The same bracket serves both shoulders and both elbows of a small robot, twenty a year. It straddles a servo that is 42.5 mm over its two discs. Each disc is 22 mm across, with eight M2 threads on a 16 mm circle; the driven one has a centre boss 7.8 mm across and 1.5 high. The servo must slide in sideways with its discs fitted. It delivers 2.5 N·m at stall, through one disc only. The bracket's other face is square to the discs and centred 14 mm to one side of their axis. At the shoulder that face bolts to another such disc, and at the elbow to a plate with M2.5 threads at 13 x 22 mm spacing. The servo turns inside the bracket, by up to 140° from where its side lies parallel to that other face; its tail, 39.3 mm long from the axis, only swings away from the face. The side, with a cable socket, reaches 19.8 mm from the axis, and screw heads up to 2 mm high lie on the bracket's inner face.

A U of 2 mm 5052, laser-cut and bent twice, joins two discs to a face square to them. The legs stand 42.7 mm apart, 0.1 mm a side over the servo, and the screws draw them in.

To let the servo slide in, each leg covers little more than half of its disc, cut off at 45°, with an 8 mm slot open to that edge for the boss. Five of the eight screws remain. Their middle lies 3.9 mm off the axis, so they share the torque unevenly. The squares of their distances from that middle add up to 245.4 mm², and at stall the two end screws, 8.88 mm from it, carry 2500 x 8.88 / 245.4 = 90 N each. That is 50 MPa in an M2 core of 1.8 mm², which a steel screw bears easily.

The base's outer face lies 27 mm from the axis, its inner face 25. Screw heads come up to 23 mm and the cable socket reaches 19.8, so 3.2 mm remains. The base is 24 mm wide along the offset. It has both hole patterns, the disc's eight with a pilot hole and four of 2.7 mm, so one piece fits shoulder and elbow. It is painted black.

CAD program (CadQuery, mm):

```python
"""Offset fork. Spans horn and idler at shoulder and elbow."""

import math
import cadquery as cq

HORN_FACE, HORN, HORN_CIRCLE = 21.25, 22, 16    # MX28: face from the middle, horn diameter, its screw circle
T = 2                                   # sheet; inside bend radius = thickness
CLEAR = {2: 2.2, 2.5: 2.7}
CENTRE_HOLE = 8
PLAY = 0.1                              # on each side, between a folded fork and what slides into it; the screws draw its legs in
FORK_REACH, FORK_OFFSET, FORK_BASE = 27, 14, 24
FORK_SCREWS = [(-6.5, -11), (6.5, -11), (-6.5, 11), (6.5, 11)]      # from the middle of the base
FORK_HORN_SCREWS = 5                    # the arms cover half of the horn

y, r = HORN_FACE + PLAY + T, HORN / 2
slant = r * math.sqrt(2)                                                        # the arms leave the horn at 45 degrees
x0, x1 = FORK_OFFSET - FORK_BASE / 2, FORK_OFFSET + FORK_BASE / 2
length, height = 2 * (x1 + 1), FORK_REACH + r + 1

# The folded sheet
inside = (
    cq.Workplane("XY", origin=(0, 0, T - FORK_REACH))
    .box(length, 2 * (y - T), height, centered=(True, True, False))
    .edges("|X and <Z").fillet(T)
)
channel = (
    cq.Workplane("XY", origin=(0, 0, -FORK_REACH))
    .box(length, 2 * y, height, centered=(True, True, False))
    .edges("|X and <Z").fillet(2 * T)
    .cut(inside)
)

# The outline of the arms, seen from the side
arms = (
    cq.Workplane("XZ")
    .polyline([
        (x0, -FORK_REACH - 1),
        (x1, -FORK_REACH - 1),
        (x1, slant - x1),
        (slant / 2 - 2.2, slant / 2 + 2.2),
        (-slant / 2 - 2.2, 2.2 - slant / 2),
        (x0, -x0 - slant),
    ])
    .close()
    .extrude(y + 1, both=True)
    .edges(cq.selectors.NearestToPointSelector((x1, 0, slant - x1))).fillet(8)
    .edges(cq.selectors.NearestToPointSelector((x0, 0, -x0 - slant))).fillet(4)
    .edges("|Y and (>Z or <X)").fillet(2.5)
)

# Horn screws and the open slot for the pilot
arm_holes = (
    cq.Workplane("XZ")
    .polarArray(HORN_CIRCLE / 2, -135, 45 * (FORK_HORN_SCREWS - 1), FORK_HORN_SCREWS)
    .circle(CLEAR[2] / 2)
    .pushPoints([(-4, 4)])
    .slot2D(8 * math.sqrt(2) + CENTRE_HOLE, CENTRE_HOLE, -45)
    .extrude(y + 1, both=True)
)

# The Dynamixel horn's pattern, eight screws and the pilot, and the fork's own screws
base_holes = (
    cq.Workplane("XY", origin=(FORK_OFFSET, 0, -FORK_REACH))
    .circle(CENTRE_HOLE / 2)
    .polarArray(HORN_CIRCLE / 2, 0, 360, 8)
    .circle(CLEAR[2] / 2)
    .pushPoints(FORK_SCREWS)
    .circle(CLEAR[2.5] / 2)
    .extrude(T)
)

result = channel.intersect(arms).cut(arm_holes).cut(base_holes)
```
